Two flexible steel discs, each 1.5 mm thick, bring an engine's torque of up to 460 N m at 1500 rpm to a generator's shaft, and the hub wanted here joins them to it. The discs have eight 13.5 mm holes on a 120 mm circle and are backed by a loose ring 5 mm thick and 150 mm in diameter. The shaft's end, 69.9 mm in diameter, reaches through discs and ring, and centres the discs by their 70 mm bores. From the discs' face, the shaft's seat of 70.04 mm runs to a cooling fan, which rests on a shoulder and whose flat back, with a 100 mm hub behind it, lies at 86.6 mm; a round-ended key, 20 mm wide and 50 mm long, has its middle at 36.6 mm and stands 4.5 mm proud. The discs must run true and keep their distance from the shoulder, in 300 sets a year.

The hub is 86.6 mm long and fills the seat from the fan to the discs. Pushed home against the fan, it puts the discs in their place without shims.

It is turned from C45, with bore and disc face in one chucking so that the discs run true. The 70 mm bore is shrunk on by 0.04 mm, and the key is sized for the whole torque: 460,000 / 35 = 13,100 N on 30 x 4.5 mm of straight flank is 97 MPa, which C45 carries.

The flange has the backing ring's 150 mm and is 28 mm thick, with eight M12 threads through it. A 30 mm bolt spends 8 mm on ring and discs and has 22 mm left in the thread.

Behind the flange a neck of 100 mm matches the fan's hub. It leaves about 9 mm outside the keyway's corners, and the threads run out 4 mm clear of it.

CAD program (build123d, mm):

```python
"""Coupling hub."""

from build123d import *

DISC_OFFSET = 39.6
LEAD_IN = (0.6, 2)
DISC_T = 1.5
HUB_D = 150
HUB_CIRCLE = 120
HUB_FLANGE = 28
HUB_NECK_D = 100
HUB_END_Z = 50
HUB_Z = 2 * DISC_T - DISC_OFFSET
HUB_BORE = 70
KEY = (20, 12, 50)
KEYWAY_DEPTH = 4.9
UP = (Align.CENTER, Align.CENTER, Align.MIN)
CUT = Mode.SUBTRACT


def outline(*corners):
    """A polygon of corners (u, v), or (u, v, radius) where they are rounded."""
    with BuildSketch() as sketch:
        Polygon(*(corner[:2] for corner in corners), align=None)
        for u, v, *radius in corners:
            if radius and radius[0]:
                fillet(sketch.vertices().sort_by_distance((u, v, 0))[0], radius[0])
    return sketch.sketch


def block(xs, ys, zs, mode=Mode.ADD):
    with Locations((sum(xs) / 2, sum(ys) / 2, sum(zs) / 2)):
        Box(abs(xs[1] - xs[0]), abs(ys[1] - ys[0]), abs(zs[1] - zs[0]), mode=mode)


def turned(*corners, mode=Mode.ADD):
    """Revolves corners (radius, z) about z."""
    revolve(Plane.XZ * outline(*corners), Axis.Z, mode=mode)


def mouth(bore, face, way):
    """Corners (radius, z) of the lead-in of a bore that runs that way from a face."""
    return [(bore / 2 + LEAD_IN[0], face), (bore / 2, face + way * LEAD_IN[1])]


def keyway(length):
    block((0, HUB_BORE / 2 + KEYWAY_DEPTH), (-KEY[0] / 2, KEY[0] / 2), (0, length), CUT)


HUB_L = HUB_END_Z - HUB_Z
HUB_OUTSIDE = [(HUB_D / 2 - 1, 0), (HUB_D / 2, 1), (HUB_D / 2, HUB_FLANGE - 1), (HUB_D / 2 - 1, HUB_FLANGE), (HUB_NECK_D / 2, HUB_FLANGE, 2), (HUB_NECK_D / 2, HUB_L - 1), (HUB_NECK_D / 2 - 1, HUB_L)]
HUB_INSIDE = [*mouth(HUB_BORE, HUB_L, -1), (HUB_BORE / 2, 0)]

with BuildPart() as hub:
    turned(*HUB_OUTSIDE, *HUB_INSIDE)
    keyway(HUB_L)
    with PolarLocations(HUB_CIRCLE / 2, 8, 22.5):
        Cylinder(6, HUB_FLANGE, align=UP, mode=CUT)  # M12

result = hub.part
```
